- Closes the oil filler of a gearbox; opened and shut by hand, without tools.
- Datum: the filler neck's face, which points up.
- Neck: thread M12 × 1.25, 17 mm deep. At its mouth a counterbore, 14.3 mm across and 2 mm deep, holds an O-ring 12 × 1.5 that must seal round the plug.
- The casting leaves a round space 17.4 mm across above the face; upward it is open.
- Gear oil and splash inside, 90 °C at most; mud and washing outside, down to −20 °C.
- Only slight pressure, as the box has a breather.
- 50,000 a year, at the lowest cost that stays oil-tight.

Fingers, not a spanner, turn this plug, so it carries an upright tab, 15.5 mm wide, 3.2 mm thick and 11 mm high. The tab stands on a 16.6 mm flange, which fits the 17.4 mm space and stops on the neck's face.

Low cost at this volume points to injection moulding. PA6-GF30 stands the hot oil, and its glass keeps the thread stiff.

The shank is 12 mm across and 15 mm long. Its first 2 mm stay plain, because the O-ring seals there: between 12 and 14.3 mm the 1.5 mm cord has only 1.15 mm of room. Seal and thread both need a true round, so the shank is moulded with draft, then sized and threaded on a lathe.

A hollow from below, 6 to 6.6 mm wide, leaves a wall of about 3 mm, close to the flange and tab. An even wall cools evenly and sinks less. The shank's end is chamfered to find the thread.

The model, in FreeCAD:

```python
"""Filler plug. The moulding has draft on its shank, which is turned off with the thread."""

import math

import FreeCAD as App
import Part
from FreeCAD import Vector

FILLER_D = 12


def turned(profile):
    """A solid of revolution about z from points (radius, z)."""
    points = [Vector(x, 0, z) for x, z in profile]
    face = Part.Face(Part.makePolygon(points + points[:1]))
    return face.revolve(Vector(0, 0, 0), Vector(0, 0, 1), 360)


PLUG_R, PLUG_FLANGE, PLUG_SHANK, PLUG_TAB = 8.3, 3, 15, 11
draft = 0

r = FILLER_D / 2
plug = turned([
    (0, 0),
    (3, 0),
    (3.3, -PLUG_SHANK),
    (r - 0.9, -PLUG_SHANK),
    (r, 0.9 - PLUG_SHANK),
    (r + draft, 0),
    (PLUG_R, 0),
    (PLUG_R, PLUG_FLANGE),
    (0, PLUG_FLANGE),
])

# The tab tapers by 2 degrees a side, and its corner radius shrinks with it
corner = 1
x, y = 15.5 / 2, 3.2 / 2
cx, cy = x - corner, y - corner
inset = PLUG_TAB * math.tan(math.radians(2))
z0, z1 = PLUG_FLANGE, PLUG_FLANGE + PLUG_TAB

along_x = Part.Face(Part.makePolygon([
    Vector(-cx, -y, z0),
    Vector(-cx, y, z0),
    Vector(-cx, y - inset, z1),
    Vector(-cx, -y + inset, z1),
    Vector(-cx, -y, z0),
])).extrude(Vector(2 * cx, 0, 0))
along_y = Part.Face(Part.makePolygon([
    Vector(-x, -cy, z0),
    Vector(x, -cy, z0),
    Vector(x - inset, -cy, z1),
    Vector(-x + inset, -cy, z1),
    Vector(-x, -cy, z0),
])).extrude(Vector(0, 2 * cy, 0))

quarter = Part.makeCone(corner, corner - inset, PLUG_TAB, Vector(0, 0, 0), Vector(0, 0, 1), 90)
corners = [
    quarter.rotated(Vector(0, 0, 0), Vector(0, 0, 1), angle).translated(Vector(px, py, z0))
    for angle, px, py in [(0, cx, cy), (90, -cx, cy), (180, -cx, -cy), (270, cx, -cy)]
]
tab = along_x.multiFuse([along_y] + corners).removeSplitter()

plug = plug.fuse(tab).removeSplitter()
top = max(plug.Faces, key=lambda f: f.CenterOfMass.z)
plug = plug.makeFillet(0.5, top.Edges)

result = plug
Part.show(result)
```
